- Presses a roller into the notches of a microscope's filter turret, so that each filter position clicks in and holds.
- Datum: pivot axis, at the height of its seat; x to the left, y forward.
- Pivot: shoulder screw, 3.96 mm across, 5 mm long under its head.
- Roller: 10 mm bearing on a 3 x 8 mm pin at (41, 6.6), below the lever; the pin reaches 3.8 mm above the seat.
- Spring: 3 mm across, 4.2 N, pushes forward at x = 36, height 2.45; its fixed end is 6.5 mm behind the pivot axis and its fitted length is 10 mm.
- The roller moves 1.6 mm in and out as the turret turns.
- Room: turret 0.8 mm below the seat, a sheet 7.2 mm above it. Under the sheet, at (16, 1), hangs a screw head 5.7 mm across, its underside 5.55 mm above the seat. A wall stands at y = 10.5, with a 9 mm wide notch opposite the roller. From x = 15 leftward, a block begins 4 mm behind the pivot axis.
- Indoor use, no service; 500 a year.

This lever carries little force but needs three well-placed holes. I mill it from brass C360, which runs on the steel shoulder screw without a bush.

It is 4.9 mm thick, so the 5 mm shoulder leaves 0.1 mm for it to swing freely. The pivot hole is 4 mm.

With the spring at 36 mm and the roller at 41 mm, the roller gets 4.2 x 36/41 = 3.7 N. The 1.6 mm lift is a swing of about 2.2°. The spring sits in a pocket 3.2 mm wide and 3 mm deep, which keeps it from slipping off.

The roller's pin is pressed into a 2.98 mm hole. A round boss of 4.5 mm radius leaves 3 mm of brass around it. The boss reaches past the line of the wall in front, and passes into the notch there. The rest of the front edge stays 0.9 mm or more behind the wall.

The model, in OpenSCAD:

```openscad
/*
Detent lever.

Drawn in the microscope's coordinates, not from the pivot: x runs to the right
and y to the rear. The pivot axis is at (41, 26) and its seat at z = 65.8.
*/

$fn = 96;

TURRET_Y = -29;
ROLLER = [3, 10, 4];
ROLLER_R = 48.4;
PIVOT = [41, 26];
LEVER_Z = 65.8;
LEVER_T = 4.9;
LEVER_SPRING_X = 5;
LEVER_BACK = 25.5;
LEVER_BOSS = 1.5 * ROLLER[0];  // radius round the roller's pressed pin
SPRING_SEAT = 3.2;
PRESS = 0.02;

ROLLER_Y = TURRET_Y + ROLLER_R;
LEVER_SPRING = [LEVER_SPRING_X, LEVER_BACK - 3, LEVER_Z + LEVER_T / 2];

x = PIVOT[0];
y = PIVOT[1];

eps = 0.01;

module outline() {
    translate([0, ROLLER_Y])
        circle(r = LEVER_BOSS);

    // the front edge runs from (0, ROLLER_Y - 3)
    polygon([
        [-LEVER_BOSS, ROLLER_Y],
        [0, ROLLER_Y - 3],
        [x + 4.5, y - 4.5],
        [x + 4.5, y + 4.5],
        [x - 5, y + 4.5],
        [10, LEVER_BACK],
        [-LEVER_BOSS, LEVER_BACK]
    ]);
}

// rounds the outer corners, then the inner ones
module fillet(r) {
    offset(r = -r) offset(delta = r)
        offset(r = r) offset(delta = -r)
            children();
}

module hole(d) {
    translate([0, 0, LEVER_Z - eps])
        cylinder(d = d, h = LEVER_T + 2 * eps);
}

module spring_seat() {
    translate(LEVER_SPRING)
        rotate([-90, 0, 0])
            cylinder(d = SPRING_SEAT, h = 3 + eps);
}

module lever() {
    difference() {
        // every corner but the one where the boss runs smoothly into the end
        translate([0, 0, LEVER_Z])
            linear_extrude(height = LEVER_T)
                fillet(3) outline();

        translate(PIVOT) hole(4);
        translate([0, ROLLER_Y]) hole(ROLLER[0] - PRESS);
        spring_seat();
    }
}

lever();
```
